Design the right tail fin of a drone; 150 a year. It stands on the tail boom, carries one end of the tailplane, and holds the rudder with its servo.

Datum: the boom's axis, where the fin's leading edge would meet it. The fin leans inward 10.5° and sweeps back 27.5°. Its section is symmetrical, 190 long and 9.5% thick, plus 1 mm all round, like the tailplane's end that meets it. The boom is round, 54 thick and tapering aft, and has a hollow stub for wires at 75 aft, up to 27 high.

The tailplane sits on top, at 218. It needs two 4 mm dowels at 140 and 222 aft, a draw latch at 186 (22 wide, reaching 43 down the outer face) and a 3-pin plug at 161.

The rudder's hinge line runs 145 behind the leading edge, from 42 up, with two 4.5 mm hinge arms, at 66 and 198 up. A 59 × 48 servo cover lies in the inner face, 48 to 96 ahead of that line. Measured along the line, it runs from 45 below to 14 above the point at 121 up.

Loads: 35 N down from the tailplane and 20 N sideways.

Few parts have so many neighbours in so thin a body, so I sinter the fin in one piece of PA12. Formed skins would need separate blocks for latch, plug, dowels, hinges and servo, all glued in line.

The fin is hollow with a 1.2 wall. A side load of 20 N at mid height gives about 2.2 N m at the foot, which the shell takes at under 3 MPa. The material therefore goes where things are fastened. There are 8.5 mm bosses round the dowel holes, a thick floor under the latch, solid seats for the hinge arms and a rim for the servo cover's screws.

The foot is cut to the boom's round back and runs forward along it, which lengthens the bond. It takes in the wire stub, so the leads rise straight into the hollow. The servo's window opens into the same hollow, and lets the powder out.

The dowel holes are 4.3. The dowels are glued in with the tailplane's end as their jig, so both line up.

CAD program (build123d, mm):

```python
"""Right fin. x points inward, y aft and z up along the leaning fin; the brief's datum lies at y = 1000."""

import math
from collections import namedtuple
from functools import cache
from build123d import *

SKIN = 1  # wing, tailplane and fins
HALF_SPAN = 1750
WING_Z, INCIDENCE, DIHEDRAL = 373, 3, 0.7
ROOT_CHORD, TIP_CHORD, TIP_SWEEP = 335, 212, 55
BOOM_X, STUB_HALF = 505, 38  # each boom carries a short length of wing
JOINT_OUT = BOOM_X + STUB_HALF
AILERON_X = 940
TIP_X = 1682
POCKET_WIDE, POCKET_LEVER, POCKET_CATCH, LATCH_FLOOR = 22, 43, 34, 7.4  # a pocket's width, its length on each side of the joint, and the nylon under it
LATCH_SCREWS = (-26, -18.5)
CATCH_SCREWS = (14, 20.5)
BOOM_Z = 315
NECK_D = 54
TAIL_BOOM = [(820, 27, -27, 27, (2, 2)), (890, 27, -27, 27, (2, 2)), (980, 27, -27, 27, (2, 2)), (1070, 23, -23, 23, (2, 2)), (1150, 14, -15, 15, (2, 2)), (1198, 7, -9, 9, (2, 2))]
TAIL_ENDS = dict(end=(10, 0.8), mid=0, step=10)
FIN_LEAN, FIN_SWEEP, FIN_LE, FIN_CHORD, FIN_TOP = 10.5, 27.5, 1000, 190, 218
FIN_FOIL = (0.095, 0)
FIN_FLARE = [(8, 62, 0.12), (24, 27, 0.115), (40, 8, 0.103), (62, 0, FIN_FOIL[0])]  # height, spread of the nose, thickness
RUDDER_FOOT, RUDDER_TOP, FIN_LATCH_Y = 42, 228, 1186
FIN_PINS, FIN_LOOM, FIN_STUB = (1140, 1222), (1075, 1161), 12
TAIL_Z = 571
TAIL_LE = 1131
TAIL_CHORD = 170
TAIL_HALF = 410
Flap = namedtuple("Flap", "chord nose shroud lever")  # hinge to trailing edge, nose radius, skin's edge ahead of the hinge, horn length
AILERON, TAIL_FLAP = Flap(50, 7.2, 4, 22), Flap(41, 5.1, 3.5, 20)
RUDDER_FLAP = TAIL_FLAP._replace(lever=27)
AILERON_HORN, AILERON_Z, ELEVATOR_HORN, RUDDER_HORN = 1262, 5.4, 196, 121
POINT_D = 4.5
POINT_ARM = 17
FLAP_GAP = 1.5
AILERON_GAP = 2
ROD_RUN = 64  # from the servo's axis to the hinge
Servo = namedtuple("Servo", "long wide high ears axis z pitch rows hole screw pilot")  # case sizes; z: its middle in the hinge frame; the holes in its ears, their screws and pilot holes
STANDARD_SERVO = Servo(40.4, 20, 36.7, 54.5, 10.1, 1.1, 49.5, (-5, 5), 4.4, 3.5, 2.8)  # the standard hobby servo: four holes of 4.4 on 49.5 x 10
TAIL_SERVO = Servo(30, 14, 33, 42, 7.5, -0.7, 37.6, (0,), 2.3, 2.2, 1.7)
SERVOS = dict(aileron=STANDARD_SERVO, rudder=TAIL_SERVO._replace(z=-1.2), elevator=TAIL_SERVO)
CASE_X, COVER = -4, 1.5
WING = Pos(0, 0, WING_Z) * Rot(-INCIDENCE, 0, 0)
OUTER = WING * Pos(JOINT_OUT, 0, 0) * Rot(0, -DIHEDRAL, 0) * Pos(-JOINT_OUT, 0, 0)
BOOM_AXIS = Pos(BOOM_X, 0, BOOM_Z)
FIN = BOOM_AXIS * Rot(0, -FIN_LEAN, 0)
TAIL = Pos(0, 0, TAIL_Z)
BIG = 2000


def slab(x=(-BIG, BIG), y=(-BIG, BIG), z=(-BIG, BIG)):
    """A box between pairs of limits."""
    return Solid.make_box(abs(x[1] - x[0]), abs(y[1] - y[0]), abs(z[1] - z[0]), Plane((min(x), min(y), min(z))))


def about(middle, half):
    return middle - half, middle + half


def rod(d, start, way, long):
    return Solid.make_cylinder(d / 2, long, Plane(start, z_dir=way))


def across(x, y=0.0, z=0.0):
    """The plane of a rib at x, with its origin at y."""
    return Plane((x, y, z), x_dir=(0, 1, 0), z_dir=(1, 0, 0))


def level(y, z):
    """The plane of a fin's or leg's section at height z, with its origin at y."""
    return Plane((0, y, z), x_dir=(0, 1, 0), z_dir=(0, 0, -1))


def twin(place, symmetric="x"):
    """The mirrored place on the right side, for a piece that is symmetric across its own x, y or z (or that is mirrored in x)."""
    plane = Plane(place)
    flip = lambda v, sign=1: Vector(-v.X, v.Y, v.Z) * sign
    return Location(Plane(flip(plane.origin), x_dir=flip(plane.x_dir, -1 if symmetric == "x" else 1), z_dir=flip(plane.z_dir, -1 if symmetric == "z" else 1)))


def mirrored(part):
    return part.mirror(Plane.YZ)


def bore(place, d, deep, above=0.0):
    """A hole that goes down a place's z."""
    return place * rod(d, (0, 0, above), (0, 0, -1), deep + above)


def hoop(y, half, z0, z1, fullness, mid, seam=180):
    """The outline across a pod or boom at y, starting at the angle seam. Fullness 2 is an ellipse, 4 a rounded square."""
    def point(degrees):
        c, s = (round(f(math.radians(degrees)), 9) for f in (math.cos, math.sin))
        power, high = (fullness[0], z1 - mid) if s > 0 else (fullness[1], mid - z0)
        reach = (abs(c) ** power + abs(s) ** power) ** (-1 / power)
        return Vector(half * c * reach, y, mid + high * s * reach)

    points = [point(seam + 360 * k / 28) for k in range(29)]
    way = (point(seam + 0.5) - point(seam - 0.5)) * (360 / 28)
    return Wire([Edge.make_spline(points, [way, way], parameters=list(range(29)), scale=False)])


def snout(row, depth, blunt):
    """Rows that close an end over depth beyond the given row: a parabola (blunt 0) to an ellipse (1)."""
    y, half, z0, z1, fullness, mid = row
    out = []
    for d in (0.008, 0.03, 0.07, 0.13, 0.22, 0.35, 0.52, 0.74):
        k = math.sqrt(d * (1 + blunt * (1 - d)))
        out.append((y - depth * (1 - d), half * k, mid + (z0 - mid) * k, mid + (z1 - mid) * k, tuple(2 + (n - 2) * d for n in fullness), mid))
    return out


def even(rows, step):
    """Rows at even steps, on curves that pass through the given ones and never overshoot them."""
    table = [(*r[:4], *r[4], r[5]) for r in rows]
    runs = [math.hypot(b[0] - a[0], 1.6 * max(abs(v - u) for u, v in zip(a[1:4], b[1:4]))) for a, b in zip(table, table[1:])]
    rates = [[(v - u) / h for u, v in zip(a, b)] for a, b, h in zip(table, table[1:], runs)]
    slopes = [rates[0], *([2 * p * q / (p + q) if p * q > 0 else 0 for p, q in zip(a, b)] for a, b in zip(rates, rates[1:])), rates[-1]]
    out, count = [], round(sum(runs) / step)
    for i in range(count + 1):
        s, k = i * sum(runs) / count, 0
        while k < len(runs) - 1 and s > runs[k]:
            s, k = s - runs[k], k + 1
        t, h = s / runs[k], runs[k]
        r = [(1 + 2 * t) * (1 - t) ** 2 * a + t * (1 - t) ** 2 * h * p + t * t * (3 - 2 * t) * b + t * t * (t - 1) * h * q for a, b, p, q in zip(table[k], table[k + 1], slopes[k], slopes[k + 1])]
        out.append((*r[:4], (r[4], r[5]), r[6]))
    return out


def stations(rows, wall, start=None, end=None, mid=None, step=20):
    """The rows of a body, or of the room inside its wall. mid is the height of the widest line."""
    rows = [(*r, (r[2] + r[3]) / 2 if mid is None else mid) for r in rows]
    rows = even([*(snout(rows[0], *start) if start else []), *rows, *(snout(rows[-1], -end[0], end[1])[::-1] if end else [])], step)
    out = []
    for k, r in enumerate(rows):
        a, b = rows[max(k - 1, 0)], rows[min(k + 1, len(rows) - 1)]
        slopes = [way * (b[i] - a[i]) / (b[0] - a[0]) for i, way in ((1, 1), (2, -1), (3, 1))]
        mean = (2 * slopes[0] + slopes[1] + slopes[2]) / 4
        shift = wall * mean / math.hypot(1, mean)
        side, under, over = (wall * math.hypot(1, s) - shift * s for s in slopes)
        size = (2 * r[1] + r[3] - r[2]) / 4
        fullness = tuple(1 / (1 - math.log2((size * 2 ** (1 - 1 / n) - math.sqrt(2) * wall) / (size - wall))) for n in r[4])  # keeps the wall even round the shoulders
        out.append((r[0] + shift, r[1] - side, r[2] + under, r[3] - over, fullness, r[5]))
    return out


def body(rows, wall, seam=180, **ends):
    return Solid.make_loft([hoop(*r, seam) for r in stations(rows, wall, **ends)])


@cache
def tail_boom(wall=0.0):
    return body(TAIL_BOOM, wall, **TAIL_ENDS)


def foil_point(t, chord, foil, grow):
    """A point of a NACA section, grown outward; t runs from -1 (trailing edge, below) through 0 (nose) to 1."""
    def core(t):
        s = t * t
        half = 5 * foil[0] * (0.2969 * abs(t) - 0.126 * s - 0.3516 * s ** 2 + 0.2843 * s ** 3 - 0.1036 * s ** 4)
        line = foil[1] * (1 - ((s - 0.4) / (0.4 if s < 0.4 else 0.6)) ** 2)
        return Vector(s * chord, (line + math.copysign(half, t)) * chord)
    along = (core(min(t + 1e-4, 1)) - core(max(t - 1e-4, -1))).normalized()
    p = core(t) + Vector(-along.Y, along.X) * grow
    return p.X + max(grow, 0) * t ** 16, p.Y


def foil_wire(plane, chord, foil, grow, side=0, beyond=0.0, last=0.97):
    """A section on a plane, its nose at the origin. With side: that half only, carried on by beyond past the chord line.
    What lies inside a skin ends bluntly at last."""
    last = 1 if grow > 0 else 0.998 if side else last

    def face(side):
        points = [plane.from_local_coords((*foil_point(side * last * k / 14, chord, foil, grow), 0)) for k in range(15)]
        ways = [plane.y_dir * (points[1] - points[0]).dot(plane.y_dir), (points[-1] * 3 - points[-2] * 4 + points[-3]) / 2]
        return Edge.make_spline(points, ways, parameters=list(range(15)), scale=False)

    if not side:
        over, under = face(1), face(-1)
        return Wire([over, Edge.make_line(over @ 1, under @ 1), under])
    curve = face(side)
    front, back = (p - plane.y_dir * ((p - plane.origin).dot(plane.y_dir) + side * beyond) for p in (curve @ 0, curve @ 1))
    corners = [curve @ 1, back, front, curve @ 0]
    return Wire([curve, *(Edge.make_line(a, b) for a, b in zip(corners, corners[1:]))])


def chord(x):
    return ROOT_CHORD + (TIP_CHORD - ROOT_CHORD) * abs(x) / HALF_SPAN


def nose(x):
    return SKIN + TIP_SWEEP * abs(x) / HALF_SPAN


def fin_nose(h):
    return FIN_LE + h * math.tan(math.radians(FIN_SWEEP))


def fin(grow, foot, top):
    """A fin up to the height top; foot lists its lowest rows."""
    return Solid.make_loft([foil_wire(level(fin_nose(h) - spread, h), FIN_CHORD + spread, (t, 0), grow) for h, spread, t in [*foot, (top, 0, FIN_FOIL[0])]], ruled=True)


def aileron_hinge(x):
    return Vector(x, nose(x) + chord(x) + SKIN - AILERON.chord, AILERON_Z)


AILERON_SWEEP = math.degrees(math.atan((aileron_hinge(0).Y - aileron_hinge(HALF_SPAN).Y) / HALF_SPAN))
AILERON_DROOP = math.degrees(math.atan(AILERON_Z / AILERON.chord))
AILERON_IN_WING = Pos(aileron_hinge(AILERON_HORN)) * Rot(0, 0, -AILERON_SWEEP)
ELEVATOR_IN_TAIL = Pos(ELEVATOR_HORN, TAIL_LE + TAIL_CHORD + SKIN - TAIL_FLAP.chord, 0)
RUDDER_IN_FIN = Pos(0, fin_nose(RUDDER_HORN) + FIN_CHORD + SKIN - TAIL_FLAP.chord / math.cos(math.radians(FIN_SWEEP)), RUDDER_HORN) * Rot(-FIN_SWEEP, 0, 0) * Rot(0, -90, 0)  # in the right fin


def post_ends(servo, more=0.0):
    """How far the posts under a servo's ears reach, about its output axis."""
    return about(servo.axis - servo.long / 2, servo.pitch / 2 + servo.screw + 0.4 + more)


def cover_limits(servo):
    """A servo cover's x and y in the hinge frame, and the height of its inner face."""
    return (-servo.high - 12, 14), tuple(y - ROD_RUN for y in post_ends(servo, 2.6)), servo.z - servo.wide / 2


def cover_outline(servo, play=0.0):
    x, y, _ = cover_limits(servo)
    with BuildSketch() as outline:
        with Locations((sum(x) / 2, sum(y) / 2)):
            RectangleRounded(x[1] - x[0] + 2 * play, y[1] - y[0] + 2 * play, 3.2 + play)
    return outline.sketch


def prism(sketch, z, place=Location()):
    """A sketch on XY drawn between two heights, then placed."""
    return place * Solid.extrude(Pos(0, 0, z[0]) * sketch.face(), (0, 0, z[1] - z[0]))


def fin_stub(grow):
    return Solid.make_cone(FIN_STUB / 2 + 4 + 1.1 * grow, FIN_STUB / 2 - 2 + 1.1 * grow, 14, Plane((0, FIN_LOOM[0], NECK_D / 2 - 9)))


def latch_cuts(place, catch=POCKET_CATCH):
    """A latch's pocket and pilot holes. The place lies on the joint, y toward the catch and z out of the floor."""
    with BuildSketch() as outline:
        with Locations((0, (catch - POCKET_LEVER) / 2)):
            SlotOverall(POCKET_LEVER + catch, POCKET_WIDE, rotation=90)
    return [prism(outline.sketch, (0, 30), place), *latch_pilots(place)]


def latch_pilots(place, deep=6.3):
    return [bore(place * Pos(0, y, 0), 1.7, deep, 1) for y in (*LATCH_SCREWS, *CATCH_SCREWS)]


def latch_block(place, catch=POCKET_CATCH):
    return place * slab(about(0, POCKET_WIDE / 2 + 1.5), (-POCKET_LEVER - 1.5, catch + 1.5), (-LATCH_FLOOR, 30))


def quick_plug_cuts(place, pins):
    return [place * slab(about(0, 1.7 * pins + 1.25), about(0, 3), (-9.1, 1)), place * slab(about(0, 1.7 * pins), about(0, 2.2), (-14, 0))]


class Control(namedtuple("Control", "hinge flap servo span splice mitres fixed sliding droop screw")):
    """span, splice, and the fixed and the sliding hinge points: along the hinge; screw: the horn screws' length."""

    @property
    def points(self):
        return self.fixed + self.sliding


def along_rudder(h):
    return (h - RUDDER_HORN) / math.cos(math.radians(FIN_SWEEP))


CONTROLS = dict(
    aileron=Control(OUTER * AILERON_IN_WING, AILERON, SERVOS["aileron"], (AILERON_X + AILERON_GAP - AILERON_HORN, TIP_X - AILERON_GAP - AILERON_HORN), 42, (-AILERON_SWEEP, -AILERON_SWEEP), (-40,), (-280, 110, 380), AILERON_DROOP, 16),
    elevator=Control(TAIL * ELEVATOR_IN_TAIL, TAIL_FLAP, SERVOS["elevator"], (FLAP_GAP / 2 - ELEVATOR_HORN, TAIL_HALF - FLAP_GAP - ELEVATOR_HORN), 40, (0, 0), (-30,), (-160, 80, 180), 0, 13),
    rudder=Control(twin(FIN) * RUDDER_IN_FIN, RUDDER_FLAP, SERVOS["rudder"], (along_rudder(RUDDER_FOOT), along_rudder(RUDDER_TOP)), None, (0, FIN_SWEEP), (-62, 87), (), 0, 13))


def servo_axis(servo):
    return Pos(0, -ROD_RUN, servo.z)


def cover_screws(servo):
    x, y, z = cover_limits(servo)
    return [Pos(u, v, z - COVER) * Rot(180, 0, 0) for u in (x[0] + 3.8, x[1] - 3.8) for v in (y[0] + 3.8, y[1] - 3.8)]


def bay_blocks(servo):
    """The rim on which a servo's cover is screwed, in the hinge frame."""
    inner = cover_limits(servo)[2]
    return [prism(cover_outline(servo, 3), (inner - 6, inner + 3)), *(bore(place, 5.6, COVER + 6.5) for place in cover_screws(servo))]


def bay_cuts(servo):
    """The cover's recess, and the window that passes the servo, its lead and its plug into the hollow behind."""
    inner = cover_limits(servo)[2]
    window = servo_axis(servo) * slab((CASE_X - servo.high - 0.6, 2.5), post_ends(servo, 0.4), (-servo.wide, 3.5 - servo.wide / 2))
    return [prism(cover_outline(servo, 0.3), (inner - 8, inner)), window, *(bore(place, 1.7, COVER + 5.7) for place in cover_screws(servo))]


FIN_LATCH, FIN_CATCH = Location(across(0, FIN_LATCH_Y, FIN_TOP)), 27
FIN_SOCKET = Pos(0, FIN_LOOM[1], FIN_TOP) * Rot(0, 0, 90)
FIN_DOWELS = [Pos(0, y, FIN_TOP - 11) for y in FIN_PINS]


def in_left_fin(shape):
    """What is drawn in the rudder's hinge frame."""
    return mirrored(RUDDER_IN_FIN * shape)


def rudder_cove():
    foot = along_rudder(RUDDER_FOOT) - FLAP_GAP
    return [in_left_fin(slab((foot, 200), (-TAIL_FLAP.shroud, 80), about(0, 20))), in_left_fin(rod(2 * TAIL_FLAP.nose + 1.2, (foot, 0, 0), (1, 0, 0), 200 - foot))]


def fin_top_bosses():
    return [latch_block(FIN_LATCH, FIN_CATCH), slab(y=about(FIN_LOOM[1], 8), z=(FIN_TOP - 10.5, FIN_TOP)), *(place * rod(8.5, (0, 0, -1.5), (0, 0, 1), 25) for place in FIN_DOWELS)]


@cache
def make_left_fin():
    """A hollow fin that sits on the tail boom, with the rudder's cove and servo bay."""
    rudder, in_fin = CONTROLS["rudder"], FIN.inverse() * BOOM_AXIS
    with BuildPart() as room:
        add(fin(-0.2, [(29, 8, FIN_FOIL[0]), FIN_FLARE[-1]], FIN_TOP - 2.5) & in_left_fin(slab(y=(-BIG, -7.5))))
        add([*fin_top_bosses(), *map(in_left_fin, bay_blocks(rudder.servo))], mode=Mode.SUBTRACT)
        add([in_left_fin(slab(about(x, 4), (-POINT_ARM - 1.5, 0), about(0, 20))) for x in rudder.points], mode=Mode.SUBTRACT)
    with BuildPart() as shell:
        add(fin(SKIN, FIN_FLARE, FIN_TOP))
        add(in_fin * tail_boom(-0.1), mode=Mode.SUBTRACT)
        add(room.part, mode=Mode.SUBTRACT)
        add(in_fin * fin_stub(0.15), mode=Mode.SUBTRACT)
        add(rudder_cove(), mode=Mode.SUBTRACT)
        add([in_left_fin(rod(POINT_D + 0.2, (x, 0, 0), (0, -1, 0), POINT_ARM + 0.3)) for x in rudder.points], mode=Mode.SUBTRACT)
        add([*map(in_left_fin, bay_cuts(rudder.servo)), *latch_cuts(FIN_LATCH, FIN_CATCH), *quick_plug_cuts(FIN_SOCKET, 3)], mode=Mode.SUBTRACT)
        add([place * rod(4.3, (0, 0, 0), (0, 0, 1), 12) for place in FIN_DOWELS], mode=Mode.SUBTRACT)
    return shell.part


part = make_left_fin()

result = part.mirror(Plane.YZ)
```
